- 200,000 a year: four on each palm-sized quadcopter. It joins a motor to its arm and stands the aircraft on the floor.
- Datum: motor axis x 0, outward +x, floor z 0, mm.
- Motor: can 8.5 in diameter, z 16.8 to 36.8, shaft up, fitted from below. Propeller above z 39.4.
- Arm: 2.5 square tube from inboard, axis z 35.5, end at x −9.2; 1.0 hole in its lower wall at x −14.2 for the point of a 1.2 screw.
- Four wires leave the arm and go down a duct 2.9 wide inside, reaching x −6.6.
- Motor cage, 10.3 in diameter, z 15.0 to 25.6, pushed up the can; its outer lug, 2 wide, has its underside at z 15.6 and must be caught.
- Rubber foot: bore 1.6, 3.1 deep, its mouth near (11, 4.4), leaning 20° outward.
- A later propeller guard clips on from below at x −10.1.
- Loads: 2.5 N up at the foot, 0.28 N thrust.

This piece has to grip a motor, spring over a cage's lug and take knocks, so I choose PA6 for its toughness. Injection moulding puts all those jobs in one piece. The mould parts along the leg, with slides for the motor seat, the arm seat and the screw's pilot hole.

The motor's barrel is 10.3 mm outside with an 8.41 mm bore, 0.09 tight on the can. The wire way opens one side, so the barrel can spring. A lip at the top stops the can. The arm's seat is 2.45 mm square and 7.4 deep, a push fit; the landing moment at its mouth is 2.5 x (12.0 + 16.6) = 72 N mm.

The leg is 2.8 mm thick, pocketed from both sides to a 0.9 mm web with a rim and ribs, which saves mass. A small catch on its inner edge holds the cage's lug. It ends in a 1.7 mm peg with a barb for the foot. The guard's post is 2.7 mm across and split by a 1 mm slot, so its barbs can close.

The part in build123d (millimetres):

```python
"""Pod."""

from functools import cache
from math import cos, hypot, radians, sin
from build123d import *

WALL = 1.0
DRAFT = 1.0
PLAY = 0.2  # between moulded pieces that slide
TIGHT = 0.06  # light press fits in plastic, on the diameter
ARM_TIGHT = 0.05
LEAD_IN = 0.3
PILOT_D = 0.95
BOTH = (1, -1)
STANDING = (Align.CENTER, Align.CENTER, Align.MIN)
ROTOR_PITCH = 88.0
REACH = hypot(ROTOR_PITCH, ROTOR_PITCH) / 2
ARM_Z = 35.5
ARM_SIDE = 2.5
ARM_LENGTH = 39.0
ARM_START = 14.0  # from the centre
ARM_HOLE_AT = 5.0
ARM_END = ARM_START + ARM_LENGTH - REACH  # from the motor axis
WIRE_WAY = 1.8  # narrower than the bore of the arm, to keep the wires off its cut edge
MOTOR_D, MOTOR_L, MOTOR_Z = 8.5, 20.0, 16.8
MOTOR_SEAT_D = MOTOR_D - 1.5 * TIGHT  # slotted, so that it springs
POD_D, POD_TOP, POD_BOTTOM, POD_EYE_D = 10.3, 37.6, 28.7, 5.6
NECK_X, NECK_W, NECK_Z, NECK_FLARE_X = -16.6, 4.4, 33.2, -13.0
STEP_X, STEP_Z, RAMP_X = -12.0, 31.7, (-7.6, -4.3)
FLANK_ANGLE = 107  # where the flank leaves the barrel
POST_X, POST_D, POST_SLIT, POST_TIP_Z = -10.1, 2.7, 1.0, 26.5  # snap post of the propeller guard
POST_COLLAR, POST_BARB = (3.3, 0.9), (3.4, 1.2)
ARM_SCREW_X = ARM_END - ARM_HOLE_AT
ARM_BOSS_D = 2.4
ARM_BOSS_Z = 31.2
HOOD_Z = 29.0  # lower edge of the hood over the wires, which stands above the cage's duct
LEG_T, LEG_RIM, LEG_WEB, LEG_RIB, LEG_SPLAY = 2.8, 0.65, 0.9, 0.85, 20
ANKLE, ANKLE_W = (10.8, 4.7), 2.4
LEG_BACK_X = POD_D / 2 + 0.1
LEG_FRONT = [(4.4, 36.1), (9.3, 33.4), (10.3, 31.0), (8.1, 22.5), (7.9, 16.5)]
LEG_CROOK = (LEG_BACK_X, 15.0)
LEG_CATCH = [(4.5, 15.0), (4.5, 15.5), (LEG_BACK_X, 15.5)]  # snaps under the lug of the cage
LEG_RIBS = [(7.0, 30.0, -20), (6.8, 26.1, -12), (6.6, 21.8, -5), (6.6, 17.6, 0), (7.3, 13.8, 8), (8.5, 10.4, 15)]  # x, z, slope
LEG_SOLID_Z = 7.2  # no pockets below
PEG_D, PEG_L, PEG_COLLAR = 1.7, 3.2, (2.1, 0.3)
PEG_BARB = (2.0, 1.0)  # bites into the foot
DUCT_X = -7.3
DUCT_W = 4.3
DUCT_WALL = 0.7


def arm_seat(depth, way):
    """The square seat of an arm, from its mouth along +x, with a lead-in, and the way for the wires behind its shoulder."""
    side = ARM_SIDE - ARM_TIGHT
    with BuildPart() as seat:
        with BuildSketch(Plane.YZ):
            Rectangle(side + 2 * LEAD_IN, side + 2 * LEAD_IN)
        extrude(amount=LEAD_IN, taper=45)
        Box(depth, side, side, align=(Align.MIN, Align.CENTER, Align.CENTER))
        Box(depth + way, WIRE_WAY, WIRE_WAY, align=(Align.MIN, Align.CENTER, Align.CENTER))
    return seat.part


ANKLE_PLACE = Location((ANKLE[0], 0, ANKLE[1]), (0, 180 - LEG_SPLAY, 0))  # +z points down the leg
DUCT_INSIDE = (DUCT_X + DUCT_WALL, DUCT_W - 2 * DUCT_WALL)


def leg_outline():
    across = Vector(cos(radians(LEG_SPLAY)), sin(radians(LEG_SPLAY))) * (ANKLE_W / 2)
    corners = [*LEG_FRONT, Vector(ANKLE) + across, Vector(ANKLE) - across, LEG_CROOK, (LEG_BACK_X, POD_BOTTOM), (LEG_FRONT[0][0], POD_BOTTOM)]
    with BuildSketch() as outline:
        with BuildLine():
            FilletPolyline(corners, radius=[0, 2, 2, 20, 8, 0, 0, 0, 0, 0], close=True)
        make_face()
    return outline.sketch


def leg_pockets():
    with BuildSketch() as pockets:
        add(leg_outline())
        offset(amount=-LEG_RIM, kind=Kind.INTERSECTION)
        with Locations((LEG_BACK_X + LEG_RIM, LEG_CROOK[1])):
            Rectangle(POD_D, POD_TOP, align=(Align.MAX, Align.MIN), mode=Mode.SUBTRACT)
        with Locations((ANKLE[0], LEG_SOLID_Z + LEG_RIB / 2)):
            Rectangle(POD_D, POD_D, rotation=LEG_SPLAY, align=(Align.CENTER, Align.MAX), mode=Mode.SUBTRACT)
        for x, z, slope in LEG_RIBS:
            with Locations((x, z)):
                Rectangle(POD_D, LEG_RIB, rotation=slope, mode=Mode.SUBTRACT)
        offset(amount=-LEAD_IN, kind=Kind.INTERSECTION)
        offset(amount=LEAD_IN)
    return pockets.sketch


def pod_room():
    """Motor seat, the eye over it and the way for the wires beside the can."""
    seat, top = MOTOR_SEAT_D / 2, MOTOR_Z + MOTOR_L
    with BuildPart() as room:
        with BuildSketch(Plane.XZ):
            Polygon((0, POD_BOTTOM), (seat + LEAD_IN / 2, POD_BOTTOM), (seat, POD_BOTTOM + LEAD_IN), (seat, top), (POD_EYE_D / 2, top), (POD_EYE_D / 2, POD_TOP), (0, POD_TOP))
        revolve(axis=Axis.Z)
        with BuildSketch(Plane.XY.offset(POD_BOTTOM)):
            Rectangle(-DUCT_INSIDE[0], DUCT_INSIDE[1], align=(Align.MAX, Align.CENTER))
        extrude(amount=ARM_Z + WIRE_WAY / 2 - POD_BOTTOM, taper=DRAFT / 2)
    return room.part


def guard_post():
    """Split snap pin. Each barb is the shank's own circle set outward, so that the pinched pin is no wider than its shank."""
    r, collar, barb, proud = POST_D / 2, STEP_Z - POST_COLLAR[1], POST_TIP_Z + POST_BARB[1], (POST_BARB[0] - POST_D) / 2
    with BuildPart() as tip:
        with BuildSketch(Plane.XZ):
            Polygon((0, POST_TIP_Z), (r - proud - 0.1, POST_TIP_Z), (r, barb - LEAD_IN), (r, barb), (r - proud - 0.05, barb + PLAY), (0, barb + PLAY))
        revolve(axis=Axis.Z)
    with BuildPart() as post:
        with BuildSketch(Plane.XZ):
            Polygon((0, barb - PLAY), (r, barb - PLAY), (r, collar), (POST_COLLAR[0] / 2, collar), (POST_COLLAR[0] / 2, NECK_Z), (0, NECK_Z))
        revolve(axis=Axis.Z)
        with GridLocations(2 * proud, 0, 2, 1):
            add(tip.part)
        with BuildSketch(Plane.XZ):
            with Locations((0, POST_TIP_Z)):
                SlotOverall(2 * (collar - LEAD_IN - POST_TIP_Z), POST_SLIT, rotation=90)
        extrude(amount=POST_D, both=True, mode=Mode.SUBTRACT)
    return post.part


@cache
def make_pod():
    """Motor holder with the arm socket, the guard's snap post and the leg."""
    r, turn = POD_D / 2, radians(FLANK_ANGLE)
    with BuildPart() as leg:
        with BuildSketch(Plane.XZ):
            add(leg_outline())
        extrude(amount=LEG_T / 2, both=True)
        front = [e for e in leg.edges() if abs(abs(e.center().Y) - LEG_T / 2) < 1e-6 and e.center().X > LEG_BACK_X + 0.1 and e.center().Z > ANKLE[1] + 1]
        fillet(front, 0.4)
        with BuildSketch(Plane.XZ):
            Polygon(*LEG_CATCH[::-1], (LEG_CROOK[0] + LEG_WEB, LEG_CROOK[1] - 2 * LEG_WEB), (LEG_CROOK[0] + LEG_RIM, LEG_CROOK[1]))
        extrude(amount=LEG_T / 2 - 0.4, both=True)
        for side in BOTH:
            with BuildSketch(Plane.XZ.offset(side * LEG_WEB / 2)):
                add(leg_pockets())
            extrude(amount=side * LEG_T, mode=Mode.SUBTRACT)
        with Locations(ANKLE_PLACE):
            Cylinder(PEG_COLLAR[0] / 2, PEG_COLLAR[1], align=STANDING)
            Cylinder(PEG_D / 2, PEG_L, align=STANDING)
        chamfer(leg.faces().sort_by(Axis.Z)[0].edges(), LEAD_IN)
        with Locations(ANKLE_PLACE * Pos(0, 0, PEG_L / 2)):
            Cone(PEG_BARB[0] / 2, PEG_D / 2 - 0.05, PEG_BARB[1], align=STANDING)
    with BuildPart() as pod:
        with BuildSketch(Plane.XY.offset(POD_BOTTOM - 1)):
            with BuildLine():
                barrel = CenterArc((0, 0), r, 0, FLANK_ANGLE)
                flank = Spline(barrel @ 1, (NECK_FLARE_X, NECK_W / 2), tangents=[(-sin(turn), cos(turn)), (-1, 0)])
                Polyline(flank @ 1, (NECK_X, NECK_W / 2), (NECK_X, 0))
                mirror(about=Plane.XZ)
            make_face()
        extrude(amount=POD_TOP - POD_BOTTOM + 2)
        with BuildSketch(Plane.XZ) as side_view:
            Polygon((NECK_X - 1, POD_TOP), (NECK_X - 1, NECK_Z), (STEP_X, NECK_Z), (STEP_X + LEAD_IN, STEP_Z), (RAMP_X[0], STEP_Z), (RAMP_X[1], POD_BOTTOM), (POD_D, POD_BOTTOM), (POD_D, POD_TOP))
        extrude(amount=POD_D, both=True, taper=0.6, mode=Mode.INTERSECT)
        fillet([e for e in pod.edges() if e.bounding_box().min.Z > POD_TOP - 0.1 and abs(e.center().Y) > 0.5 and e.center().X > NECK_X + 0.1], 0.4)
        add(leg.part)
        with BuildSketch(Plane.XY.offset(HOOD_Z)):
            with Locations((DUCT_X, 0)):
                RectangleRounded(-DUCT_X, DUCT_W, 0.5, align=(Align.MIN, Align.CENTER))
        extrude(amount=NECK_Z - HOOD_Z)
        with Locations((POST_X, 0)):
            add(guard_post())
        with Locations((ARM_SCREW_X, 0, ARM_BOSS_Z)):
            Cylinder(ARM_BOSS_D / 2, NECK_Z - ARM_BOSS_Z + LEAD_IN, align=STANDING)
            Cylinder(PILOT_D / 2, ARM_Z - ARM_BOSS_Z, align=STANDING, mode=Mode.SUBTRACT)
        add(pod_room(), mode=Mode.SUBTRACT)
        with Locations((NECK_X, 0, ARM_Z)):
            add(arm_seat(ARM_END - NECK_X, DUCT_INSIDE[0] - ARM_END + WALL), mode=Mode.SUBTRACT)
    return pod.part


result = make_pod()
```
